Milk and melted ice get past a shopping basket. Below it lie a scale and an opening full of electronics, and this part keeps them dry. It also guides the basket home.
- It lies loose on the weighing deck: 418 × 343 mm, 6 mm thick, round-cornered, with openings up to 66 mm across.
- The basket's floor rests on it. The basket's wall reaches 27 mm below that floor and is 448 × 373 mm inside. A ledge under the floor, 12 mm high, is 442 × 367 mm inside.
- Seated, the basket must not shift by 3 mm, or it touches the body and the weight reads wrong. On its way down it passes the body's rim, 48 mm above the deck's top, with about 3 mm to spare in front and 6 mm at the sides.
- Nothing here may touch fixed parts, which round the deck's edge begin about 45 mm below its top.
- Load: 290 N, spread by the basket's floor.
- Staff lift it off and wash it. 60 a year.

One closed tray, upside down, does all three jobs: it roofs the scale, carries the basket and centres it.

The top is flat and unbroken, 424 × 349 mm, a little larger than the weighing deck. The sides hang down and flare by 23° to 445 × 370 mm at the foot. The body's rim lets the basket in at most about 6 mm off; the slope would catch it even at 10 mm, so it slides into place. A basket further off than the rim allows stops on the rim, and has to be set down again. Once seated it has about 1.4 mm of play at the wall's foot, and the cover itself about 0.4 mm on the deck: together less than the 3 mm allowed. Water runs down the slope and drips off outside the deck.

The cover is 25 mm high and ends 23 mm below the deck's top, well clear of the fixed parts. The deck backs it, so 2 mm of ABS is enough.

It is formed hot over a male tool, which suits a shallow shape with sloping sides and a 4 mm rounded edge. It has no holes or screws, so it lifts off and washes clean.

The part in CadQuery (millimetres):

```python
"""Drip cover. A closed roof over the scale and the bay; it lifts off to be washed."""

from math import acos, cos, degrees, radians, sin, tan
import cadquery as cq

PLAN_FRONT = -222
PLAN_ARCS = [(530, 9), (110, 81), (700, 109)]  # radius, heading at its end
PLAN_FLAT = 4  # a flat between two arcs
BASKET_REAR = 232
SCALE_GROW = -18
SCALE_CORNER = 8
DRIP_T, DRIP_GROW, DRIP_SLOPE, DRIP_H, DRIP_ROUND = 2, -15, 23, 25, 4


def polar(r, angle, centre=(0, 0)):
    return centre[0] + r * cos(radians(angle)), centre[1] + r * sin(radians(angle))


def plan_arcs():
    """The left half of the plan from the front to the rear: centre, radius, first and last heading of each arc."""
    arcs, point, heading = [], (PLAN_FRONT, PLAN_FLAT / 2), 0
    for radius, end in PLAN_ARCS:
        centre = polar(radius, heading, polar(PLAN_FLAT, heading - 90, point))
        arcs.append((centre, radius, heading, end))
        point, heading = polar(-radius, end, centre), end
    return arcs


def scale_outline(grow, z):
    """The basket's plan, drawn in, with wider rear corners."""
    core = SCALE_GROW - SCALE_CORNER
    rear = BASKET_REAR + core
    arcs = []
    for centre, radius, first, end in plan_arcs():
        r = radius + core
        if polar(-r, end, centre)[0] > rear:  # the last arc stops at the straight rear
            end = degrees(acos((centre[0] - rear) / r))
        arcs.append([polar(-r, a, centre) for a in (first, (first + end) / 2, end)])
    arcs += [[(x, -y) for x, y in reversed(arc)] for arc in reversed(arcs)]

    outline = cq.Workplane("XY", origin=(0, 0, z)).moveTo(*arcs[-1][-1])
    for start, middle, stop in arcs:
        outline = outline.lineTo(*start).threePointArc(middle, stop)
    return outline.close().offset2D(grow - core, "arc")


def drip_body(inset):
    """The drip cover, solid; inset gives the room inside it."""
    # the outline at the rim, from which the sides lean in
    grow = DRIP_GROW + DRIP_H * tan(radians(DRIP_SLOPE)) - inset / cos(radians(DRIP_SLOPE))
    return (
        scale_outline(grow, DRIP_T - DRIP_H)
        .extrude(DRIP_H - inset, taper=DRIP_SLOPE)
        .faces(">Z")
        .edges()
        .fillet(DRIP_ROUND - inset)
    )


result = drip_body(0).cut(drip_body(DRIP_T))
```
